We need the floor of the centre frame of a small tracked undercarriage, 300 a year. Datum: the slewing axis at ground level, x across, y along the tracks, rear positive.

- Side walls, 3 mm thick, face each other at x = ±91.5. Each has slots 12.3 long and 3 high at y = ±85, with their lower edge at z = 56.
- Two upright webs stand on the floor. Their outer faces cross the centreline at y = ±68.5, curve at 126 mm radius into 25° legs, and from x = ±58 run at 37° to the walls.
- Motor leads rise at (±73.5, 45) through rubber grommets for a 16 mm hole in a 1.5 mm panel. M4 cable clips sit at (±49, 54).
- Two plugs rest on the floor at (±12, −42).

It takes 430 N of pull across the frame from a 14 kg upper body. Mud and water must get out, fingers must get in from below, and weight matters.

The floor is the tension side of a shallow box. At its narrowest, beside the middle hole, two strips of 37.5 × 1.5 mm share 430 N, which is 4 MPa. So 1.5 mm mild steel is ample, and it is also the panel that the grommets fit. The plate is laser-cut flat, welded in and powder-coated with the frame.

Its edge follows the webs 1 mm outside their faces, which leaves a ledge for the weld. Four tabs, 12 mm long, reach 2.5 mm into the 3 mm walls and locate the plate before welding. The slots are 1.5 mm higher than the plate is thick, so it is held down on their lower edges while it is welded.

A 64 mm hole in the middle lets fingers in and mud out, and still leaves floor under both plugs. Two 46 mm holes under the front legs save about 20 g each (1,660 mm² × 1.5 mm of steel). The rear legs stay whole apart from the 16 mm grommet holes and the 4.5 mm clip holes.

CAD program (CadQuery, mm):

```python
"""Belly plate. z = 0 is its underside, 56 mm above the ground; x and y are as in the brief."""

import math
import cadquery as cq

GAUGE = 228
THIN = 1.5
PLATE = 3
CLEAR = {2: 2.4, 2.5: 2.9, 3: 3.4, 4: 4.5, 6: 7}  # clearance holes, by thread
INSIDE = 19.5  # half the width inside one track's frame, between its inner and outer walls
INNER_U = -INSIDE - PLATE
TAB_DEPTH = 2.5
DECK_X = GAUGE / 2 + INNER_U
WAIST_Y, WAIST_R, WAIST_ANGLE, LEG_X, LEG_ANGLE = 69.5, 125, 25, 58, 37
ACCESS_D = 64
BELLY_TAB_Y, BELLY_TAB_L = 85, 12
LIGHTENING_AT, LIGHTENING_D = (60, -45), 46  # a hole in the belly under each front leg
GEARBOX_H = 33
MOTOR_U = INNER_U - THIN  # the gearbox's face
GROMMET_AT = (GAUGE / 2 + MOTOR_U - GEARBOX_H / 2, 45)
GROMMET_HOLE = 16
P_CLIP_AT = (49, 54)


def sin(degrees):
    return math.sin(math.radians(degrees))


def cos(degrees):
    return math.cos(math.radians(degrees))


def tan(degrees):
    return math.tan(math.radians(degrees))


# The rear edge of the X-shaped centre frame: the waist's arc, then the knee, then the leg's end
arc_x, arc_y = WAIST_R * sin(WAIST_ANGLE), WAIST_Y + WAIST_R * (1 - cos(WAIST_ANGLE))
knee_y = arc_y + (LEG_X - arc_x) * tan(WAIST_ANGLE)
end_y = knee_y + (DECK_X - LEG_X) * tan(LEG_ANGLE)

belly = (
    cq.Workplane("XY")
    .moveTo(DECK_X, end_y)
    .lineTo(LEG_X, knee_y)
    .lineTo(arc_x, arc_y)
    .threePointArc((0, WAIST_Y), (-arc_x, arc_y))
    .lineTo(-LEG_X, knee_y)
    .lineTo(-DECK_X, end_y)
    .lineTo(-DECK_X, -end_y)
    .lineTo(-LEG_X, -knee_y)
    .lineTo(-arc_x, -arc_y)
    .threePointArc((0, -WAIST_Y), (arc_x, -arc_y))
    .lineTo(LEG_X, -knee_y)
    .lineTo(DECK_X, -end_y)
    .close()
    .extrude(THIN)
    .rarray(2 * DECK_X, 2 * BELLY_TAB_Y, 2, 2)
    .rect(2 * TAB_DEPTH, BELLY_TAB_L)
    .extrude(THIN)
    .pushPoints([(0, 0)])
    .circle(ACCESS_D / 2)
    .cutThruAll()
)
for (x, y), d in ((GROMMET_AT, GROMMET_HOLE), (P_CLIP_AT, CLEAR[4]), (LIGHTENING_AT, LIGHTENING_D)):
    belly = belly.pushPoints([(x, y), (-x, y)]).circle(d / 2).cutThruAll()

result = belly
```
